Inside a micro servo, one gear steps the speed down between two others on a neighbouring shaft, 6.0 mm away. It turns freely on a 1.3 mm steel spindle and rests on a 2.1 mm collar, whose top is height 0.

- Driver: 13 teeth, module 0.2, profile shift +0.25 module, 3.14 mm over the tips, from -0.2 to 1.05 mm.
- Driven wheel: 30 teeth, module 0.3, shift -0.25 module, 9.3 mm over the tips, from 1.15 to 3.15 mm. It is lowered into mesh from above.
- Pressure angle 20°.
- Another gear's underside is at 3.35 mm; leave 0.1 mm of float below it.
- The case wall is 4.95 mm from the spindle's axis.

It carries about 29 mN m when the servo stalls, greased, in damp air. We make 200,000 servos a year, with one such gear in each.

At 6.0 mm centres the tooth sums are 60 and 40, so this gear has a wheel of 47 teeth and a pinion of 10. The wheel is 9.6 mm over the tips and keeps 0.15 mm from the case.

Both sets of teeth come from one moulding in glass-filled nylon, which holds its size in damp air. The pinion is the harder loaded: 29 mN m / 1.5 mm = 19 N, over the driven wheel's 2.0 mm. The wheel sees 29 / 4.7 = 6.2 N on a 0.9 mm face.

The bore is 1.33 mm for a free fit. The gear is 3.25 mm tall, which leaves the 0.1 mm float, and a 2.1 mm thrust face tops it. The pinion's teeth are chamfered at their upper ends to lead the driven wheel in.

The mould's gate sits in a well 0.36 mm deep in the underside, outside the thrust face, so its stub can't rub on the collar.

CAD program (FreeCAD, mm):

```python
"""Second gear."""

import math

import FreeCAD as App
import Part
from FreeCAD import Vector

CEILING_Z = 22.3
STAGES = [(0.15, 9, 61), (0.2, 13, 47), (0.3, 10, 30), (0.4, 8, 22)]
FORMS = [(0.4, 1.3, 0.55), (0.25, 1.35, 0.5), (0.25, 1.3, 0.5), (0.15, 1.2, 0.54)]
WHEEL_ZS = [(13.75, 14.55), (14.75, 15.65), (15.9, 17.9), (18.1, 22.1)]  # each stage's wheel, from and to
CENTRES = [module * (pinion + wheel) / 2 for module, pinion, wheel in STAGES]
PRESSURE = 20  # degrees
BACKLASH, TOOTH_CHAMFER = 0.03, 0.2
ROOT_GAP = 0.3  # modules
END_PLAY = 0.1
RUN = 0.03
THRUST_D = 2.1
THRUST_H = 0.1
LEAD_IN = 0.15
GATE_R, WELL_D, WELL_SHARE = 1.9, 1.4, 0.4  # each gate is sunk in a well, by this share of the wheel's face
SPINDLE_D = 1.3


def polar(r, degrees, z):
    return Vector(r * math.cos(math.radians(degrees)), r * math.sin(math.radians(degrees)), z)


def tip_r(stage, pinion):
    which = 1 if pinion else 2
    return STAGES[stage][0] * (STAGES[stage][which] / 2 + FORMS[stage][which])


def teeth(stage, pinion, z):
    """Involute teeth of a stage's pinion or wheel, with one on +X; each root is one full round."""
    module, count, shift = STAGES[stage][0], STAGES[stage][1 if pinion else 2], FORMS[stage][0] * (1 if pinion else -1)
    angle = math.radians(PRESSURE)
    base, tip = module * count / 2 * math.cos(angle), tip_r(stage, pinion)
    root = CENTRES[stage] - tip_r(stage, not pinion) - ROOT_GAP * module

    def lean(r):
        return math.acos(min(base / r, 1))

    def half(r):
        thickness = math.pi / 2 + 2 * shift * math.tan(angle) - BACKLASH / module / 2
        return math.degrees(thickness / count + math.tan(angle) - angle - math.tan(lean(r)) + lean(r))

    # The foot is where the round meets the flank at a tangent
    foot = root
    for _ in range(20):
        gap = math.radians(180 / count - half(foot))
        foot = (root + foot * math.sin(gap) * math.tan(math.pi / 4 - (lean(foot) + gap) / 2)) / math.cos(gap)
    radii = [foot + (tip - foot) * (k / 4) ** 1.5 for k in range(5)]

    def flank(side, turn):
        curve = Part.BSplineCurve()
        curve.interpolate([polar(r, turn + side * half(r), z) for r in radii])
        return curve.toShape()

    edges = []
    for k in range(count):
        turn = k * 360 / count
        edges += [
            flank(-1, turn),
            Part.Arc(polar(tip, turn - half(tip), z), polar(tip, turn, z), polar(tip, turn + half(tip), z)).toShape(),
            flank(1, turn),
            Part.Arc(
                polar(foot, turn + half(foot), z),
                polar(root, turn + 180 / count, z),
                polar(foot, turn + 360 / count - half(foot), z),
            ).toShape(),
        ]
    return Part.Face(Part.Wire(edges))


def tooth_ends(r, z, size):
    """What a chamfer takes off the upper ends of teeth, which lead the next wheel into mesh."""
    corners = [
        Vector(r - 2 * size, 0, z + size),
        Vector(r + size, 0, z - 2 * size),
        Vector(r + size, 0, z + size),
    ]
    profile = Part.Face(Part.makePolygon(corners + corners[:1]))
    return profile.revolve(Vector(0, 0, 0), Vector(0, 0, 1), 360)


def mouth(d, x, z, way, size=LEAD_IN):
    """The lead-in of a bore of diameter d that opens at height z toward way (1 up, -1 down)."""
    return Part.makeCone(d / 2 + size, d / 2 - size, 2 * size, Vector(x, 0, z), Vector(0, 0, -way))


def well_depth(stage):
    return WELL_SHARE * (WHEEL_ZS[stage][1] - WHEEL_ZS[stage][0])


stage = 1
bore = SPINDLE_D

z0, z1 = WHEEL_ZS[stage]
top = (WHEEL_ZS[2][0], WHEEL_ZS[3][0] - END_PLAY, CEILING_Z - END_PLAY)[stage] - z0

pinion = teeth(stage + 1, True, z1 - z0).extrude(Vector(0, 0, top - THRUST_H - z1 + z0))
pinion = pinion.cut(tooth_ends(tip_r(stage + 1, True), top - THRUST_H, TOOTH_CHAMFER))
wheel = teeth(stage, False, 0).extrude(Vector(0, 0, z1 - z0))
thrust = Part.makeCylinder(THRUST_D / 2, THRUST_H, Vector(0, 0, top - THRUST_H))
gear = wheel.fuse(pinion).fuse(thrust)

gear = gear.cut(Part.makeCylinder((bore + RUN) / 2, top))
gear = gear.cut(mouth(bore + RUN, 0, 0, -1))
# The gate's well, outside the thrust face
gear = gear.cut(Part.makeCone(WELL_D / 2, WELL_D / 2 - 0.1, well_depth(stage), Vector(GATE_R, 0, 0)))

result = gear
Part.show(result)
```
